A live brass torch flange bolts to a robot's wrist. This part goes between them, insulates and aligns them. Heights run from the wrist's face toward the torch; all angles are about the common axis.
- Wrist: 70 mm face with a 40 H7 recess, at least 2.5 mm deep. A 6 mm pin stands up to 4 mm out at radius 28.5, 90°.
- Flange: 70 mm across, with a 34 mm pilot 4 mm long. It has a 6 mm dowel hole, 4.3 mm deep, at radius 28.5, -90°. The dowel is 8 mm long and must not reach the wrist.
- Six M4 bolts on a 57 mm circle, from 0°, about 2.5 kN each. Insulating noses, 5.9 mm across, reach 1.5 mm in from the flange and must stay free.
- A 7.4 mm signal lead passes at radius 18.5, -30°.
- 1,000 a year, sold with the mount.

The bolts squeeze this part with 15 kN in all and it sets the torch's position, so it has to be stiff as well as insulating. Cotton-phenolic sheet does both. I mill bore and spigot in one set-up to keep them concentric.

A 39.98 mm spigot, 2 mm high, centres it in the wrist. The flange's pilot enters a 34.04 mm bore.

Thickness follows from the pins. Each sits in a blind hole 4.5 mm deep, and a 7 mm disc leaves 2.5 mm of insulation behind it. The dowel is pressed in from the flange side and stands 3.5 mm out. The wrist's pin enters opposite, in a 6.02 mm hole, so the disc fits one way round.

The bolt holes are 6.2 mm and clear the noses by 0.15 mm all round, so pilot and dowel alone locate the flange. A 9 mm notch, open to the bore, passes the lead.

The model, in CadQuery:

```python
"""Insulating disc."""

import math
import cadquery as cq

FLANGE_D = 70
MOUNT_CIRCLE = 57
MOUNT_COUNT = 6
DOWEL_D = 6
DOWEL_ANGLE = -90
DOWEL_SEAT = 4.5  # blind in the disc: the dowel touches the live flange and must not reach the wrist
DOWEL_HOLE = 6.02
LEAD_RADIUS = 18.5
LEAD_ANGLE = -30
INSULATOR_T, INSULATOR_BORE, INSULATOR_HOLE = 7, 34.04, 6.2
INSULATOR_NOTCH = 9
WRIST_SPIGOT_D, WRIST_SPIGOT_H = 39.98, 2  # centres the disc in the wrist
WRIST_PIN_ANGLE = DOWEL_ANGLE + 180  # a blind hole in the underside takes the wrist's own pin


def polar(radius, angle):
    return radius * math.cos(math.radians(angle)), radius * math.sin(math.radians(angle))


DOWEL_AT, WRIST_PIN_AT, LEAD_AT = polar(MOUNT_CIRCLE / 2, DOWEL_ANGLE), polar(MOUNT_CIRCLE / 2, WRIST_PIN_ANGLE), polar(LEAD_RADIUS, LEAD_ANGLE)

spigot = cq.Workplane("XY").circle(WRIST_SPIGOT_D / 2).extrude(-WRIST_SPIGOT_H).faces("<Z").edges().chamfer(0.4)

disc = (
    cq.Workplane("XY")
    .circle(FLANGE_D / 2)
    .extrude(INSULATOR_T)
    .edges("%CIRCLE")
    .chamfer(0.5)
    .union(spigot)
    .faces(">Z")
    .workplane(origin=(0, 0, INSULATOR_T))
    .hole(INSULATOR_BORE)
    .edges("%CIRCLE")
    .edges(cq.selectors.RadiusNthSelector(0))
    .chamfer(0.5)
)

top = cq.Workplane("XY", origin=(0, 0, INSULATOR_T))
disc = disc.cut(
    cq.Workplane("XY")
    .polarArray(MOUNT_CIRCLE / 2, 0, 360, MOUNT_COUNT)
    .circle(INSULATOR_HOLE / 2)
    .extrude(INSULATOR_T)
)
disc = disc.cut(cq.Workplane("XY").center(*LEAD_AT).circle(INSULATOR_NOTCH / 2).extrude(INSULATOR_T, both=True))
disc = disc.cut(top.center(*DOWEL_AT).circle(DOWEL_D / 2).extrude(-DOWEL_SEAT))
disc = disc.cut(cq.Workplane("XY").center(*WRIST_PIN_AT).circle(DOWEL_HOLE / 2).extrude(DOWEL_SEAT))

result = disc
```
